- Horizontal top of a sprung arm that presses a tug's drive unit on the floor. The unit swivels beneath it.
- Datum: swivel axis and the plate's underside; rear is positive.
- Spindle neck: 47.6 mm, passing up through the plate with cables inside. Eight M5 screws on a 65 mm circle come from above.
- Encoder head below: two M4 screws, 86.5 mm behind the axis and 24 mm apart.
- Upright cheeks are welded on at 188 mm to each side, from 22 mm ahead to 100 mm behind.
- Two stop lugs, 30 mm wide, are welded underneath, 100 mm to each side and 21 to 29 mm ahead.
- A lifting rod runs lengthwise, 166 mm to one side and 28 mm up. Its 22 mm collar reaches forward to 79 mm behind the axis, with a lock nut ahead of it. To raise the unit, the collar pulls back a lug that is welded to the plate's rear edge, from 141 to 188 mm on the rod's side.
- Load: about 920 N upward in a hard stop.
- Weight here presses on the tyres, and at least 7 kg is wanted.

Strength would allow a thin plate. With 920 N in the middle of a 376 mm span, bending is 86 N m, which 19 mm of steel carries at about 14 MPa. The wish for weight decides instead. In 19.05 mm S235 the plate weighs about 7.6 kg, and ballast that is also structure needs no fixings of its own.

It is a flat laser-cut blank, drilled for bearing and encoder, then welded to its cheeks and powder coated. The sides run the full length of the cheeks. The middle reaches 28 mm further forward, so that both stop lugs have plate above them for their welds, and the inner corners are rounded.

The central hole has 0.2 mm of play round the spindle's neck. At the rear edge a notch, 26 mm wide and 42 mm deep, makes room for the lifting rod's collar, which would otherwise strike the plate's top. Beside it, 12 and 9 mm of edge remain for the lug's weld.

CAD program (CadQuery, mm):

```python
"""Swing plate. Origin on the swivel's axis. It is thick, as its weight gives the tyres their grip."""

import cadquery as cq

SWING_T = 19.05
CLEAR = {3: 3.4, 4: 4.5, 5: 5.5, 6: 6.6, 8: 9, 10: 11, 12: 13}
TAIL_CONTROL_X = 166
SWIVEL_Y = -140
YOKE_D = 146
SLEW_INNER_PCD = 65
SLEW_HOLES = 8
SPINDLE_NECK = (47.6, 21)
ENCODER_HEAD = (35, 25, 20)
ENCODER_GAP = 1
ENCODER_SCREW_X = 12
ENCODER_Y = YOKE_D / 2 + ENCODER_GAP + ENCODER_HEAD[1] / 2
SWING_X = 188
SWING_Y = (-162, -40)
SWING_NOSE = (125, -190)  # half width and front of its wider middle
RAISE_NOTCH = (26, 42)


def mirrored(side):
    """An outline from the corners of its +x side."""
    return [*side, *[(-x, y) for x, y in side[::-1]]]


ENCODER_SCREWS = [(-ENCODER_SCREW_X, 0), (ENCODER_SCREW_X, 0)]

(front, back), nose = (y - SWIVEL_Y for y in SWING_Y), SWING_NOSE[1] - SWIVEL_Y
side = [(SWING_NOSE[0], nose), (SWING_NOSE[0] + front - nose, front), (SWING_X, front), (SWING_X, back)]

plate = (
    cq.Workplane("XY")
    .polyline(mirrored(side))
    .close()
    .extrude(SWING_T)
    .edges("|Z")
    .filter(lambda e: abs(e.Center().x) < SWING_X - 1)
    .fillet(20)
)

top = (0, 0, SWING_T)
plate = plate.faces(">Z").workplane(origin=top).hole(SPINDLE_NECK[0] + 0.4)
plate = (
    plate.faces(">Z")
    .workplane(origin=top)
    .polarArray(SLEW_INNER_PCD / 2, 180 / SLEW_HOLES, 360, SLEW_HOLES)
    .hole(CLEAR[5])
)
plate = (
    plate.faces(">Z")
    .workplane(origin=top)
    .center(0, ENCODER_Y)
    .pushPoints(ENCODER_SCREWS)
    .hole(CLEAR[4])
)

# room for the drive lift's collar
notch = (
    cq.Workplane("XY")
    .center(TAIL_CONTROL_X, back)
    .rect(RAISE_NOTCH[0], 2 * RAISE_NOTCH[1])
    .extrude(SWING_T)
    .edges("|Z")
    .fillet(6)
)

result = plate.cut(notch)
```
